We need the fixed top of a sealed radar drum that hangs beneath a spraying drone. Datum: the drum's upright axis and the flat underside of the carrier plate, z = 0, down negative.

- Carrier: four M4 screws from above on a 32 mm square.
- Scanner, 0.3 kg: flange 46 mm across, seated at z = -5.8, two M3 screws from below at y = ±18.
- Radome: 140 mm across, rim at z = -28. Its bore is 135.5 mm at 13 mm below the rim and narrows 1° a side. Its mouth is 1 mm wider than this taper down to 8.5 mm, flared to 1.6 mm wider at the rim, and meets the taper at 10 mm. Four M3 screws enter radially, 6 mm below the rim. Seal: a 130 x 3 mm O-ring.
- An M10 cable gland at x = -50, and a stick-on vent membrane, 10 mm across.
- Keep clear: a 26 mm hose coupling centred at y = 55, reaching down to z = -21.

Rain, spray and washing. 20,000 a year.

The hose coupling shapes this part. A full-width drum against the carrier would hit it, so a 62 mm neck drops 24 mm before the base widens. That leaves 3 mm under the coupling.

The neck, a 3 mm disc and an 18 mm spigot make one die casting in A380, stiff enough to keep the seal round. The O-ring's groove is turned, as a cast groove would carry a parting line across the seal. Its root is 130.8 mm across and 3.7 mm wide. Against the radome's bore this leaves 2.4 mm for the 3 mm cord, about 20% squeeze, with 1.8 mm of wall behind.

Water can pass the radome's screws, so the groove lies below them and small bosses keep their holes blind. The M4 and M3 holes run through the 5.8 mm top, so those screws need a sealing thread lock. A boss gives the gland 6 mm of thread, and a 4 mm hole opposite takes the membrane.

CAD program (CadQuery, mm):

```python
"""Radar base. The carrier's underside, z = 0 in the brief, is at z = 208 here."""

from math import radians, tan
import cadquery as cq

UP = (0, 0, 1)
PITCH = {3: 0.5, 4: 0.7, 5: 0.8, 6: 1, 10: 1.5}


def bore(place, d, depth, kind="drill"):  # kind: drill or tap
    return place, d, depth, kind


def spot(at, out=UP):
    """A place on a face; its z points out of the work."""
    return cq.Plane(at, normal=out).location


def slope(angle):
    return tan(radians(angle))


def corners(x, y):
    return [(x, y), (-x, y), (-x, -y), (x, -y)]


BRACE_D = 16
BRACE_Z = 200
RADAR_D, RADAR_Z, RADAR_NECK, RADAR_BOLTS = 140, (58, 180), 62, corners(16, 16)
RADOME_SCREWS = [
    cq.Location((0, 0, 0), (0, 0, 1), 45 + 90 * k) * spot((RADAR_D / 2 - 0.1, 0, RADAR_Z[1] - 6), (1, 0, 0))
    for k in range(4)
]
SCANNER_SCREWS, RADAR_GLAND = [(0, 18), (0, -18)], (-50, 0)
RADOME_T, RADOME_PLAY, RADAR_SPIGOT, RADAR_VENT = 2, 0.2, 18, spot((50, 0, RADAR_Z[1] + 4))
RADOME_MOUTH = [(0, 0.8), (1, 0.5), (8.5, 0.5), (10, 0)]  # depth and relief: the O-ring passes the screw holes free
SEAL_ROOT = 130.8
SEAL_W = 3.7
SEAL_Z = RADAR_Z[1] - 13
BRIDGE_Z = BRACE_Z + BRACE_D / 2
SCANNER_Z = BRIDGE_Z - 5.8


def outline(points):
    """A polygon with rounded corners; a third number in a point is that corner's own radius."""
    flat = [tuple(p[:2]) for p in points]
    sketch = cq.Sketch().polygon(flat + flat[:1])
    for p in points:
        if len(p) > 2:
            sketch = sketch.reset().vertices(cq.selectors.NearestToPointSelector((p[0], p[1], 0))).fillet(p[2])
    return sketch.reset()


def revolved(*profile):
    """(radius, z) points turned about z."""
    return cq.Workplane("XZ").placeSketch(outline(profile)).revolve(360, (0, 0, 0), (0, 1, 0))


def post(d, z0, z1, taper, at):
    """A round boss, d across at z0 and narrowing toward z1."""
    one = revolved((0, z0), (d / 2, z0), (d / 2 - abs(z1 - z0) * slope(taper), z1), (0, z1))
    return one.translate((at[0], at[1], 0))


def drilled(blank, bores):
    """The blank with its drilled and tapped holes; a tap drill runs three pitches past its thread."""
    for place, d, depth, kind in bores:
        core, deep = ((d - PITCH[d]) / 2, depth + 3 * PITCH[d]) if kind == "tap" else (d / 2, depth)
        step = [(d / 2, -depth), (core, -depth)] if kind == "tap" else []
        hole = revolved((0, 0.5), (d / 2, 0.5), *step, (core, -deep), (0, -deep - core * slope(31)))
        blank = blank.cut(cq.Workplane(obj=hole.val().moved(place)))
    return blank


RADAR_BASE_BORES = [
    *[bore(spot((x, y, BRIDGE_Z)), 4, 7, "tap") for x, y in RADAR_BOLTS],
    *[bore(spot((x, y, BRIDGE_Z)), 3, 7, "tap") for x, y in SCANNER_SCREWS],
    *[bore(place * cq.Location((0, 0, -1.7)), 3, 5.2, "tap") for place in RADOME_SCREWS],
    bore(spot((*RADAR_GLAND, RADAR_Z[1] + 4)), 10, 9.5, "tap"),
    bore(RADAR_VENT, 4, 4),
]


def radome_bore(depth, play=0):
    """(radius, z) from the radome's rim down to that depth; with play, the spigot that enters it."""
    return [
        (RADAR_D / 2 - RADOME_T - d * slope(1) + relief - play, RADAR_Z[1] - d)
        for d, relief in (*RADOME_MOUTH, (depth, 0))
    ]


def radar_base_casting():
    r, z, neck = RADAR_D / 2, RADAR_Z[1], RADAR_NECK / 2
    casting = revolved(
        (0, BRIDGE_Z),
        (neck - 1.5, BRIDGE_Z, 2),
        (neck, z + 4, 3),
        (r - 0.3, z + 4, 2),
        (r, z),
        *radome_bore(RADAR_SPIGOT, RADOME_PLAY),
        (r - 6.2, z - RADAR_SPIGOT),
        (r - 7, z + 1, 1.5),
        (neck - 2.3, z + 1, 4),
        (neck - 3.8, SCANNER_Z, 1.5),
        (0, SCANNER_Z),
    )
    casting = casting.union(post(17, z + 2, z - 2, 5, RADAR_GLAND))
    for place in RADOME_SCREWS:  # they keep the screw holes blind
        at = (place * cq.Location((0, 0, -7.2))).toTuple()[0]
        casting = casting.union(post(7, z + 2, z - 9.5, 2, at))
    return casting


seal_groove = (
    cq.Workplane("XY", origin=(0, 0, SEAL_Z - SEAL_W / 2))
    .circle(RADAR_D / 2)
    .circle(SEAL_ROOT / 2)
    .extrude(SEAL_W)
)

result = drilled(radar_base_casting(), RADAR_BASE_BORES).cut(seal_groove)
```
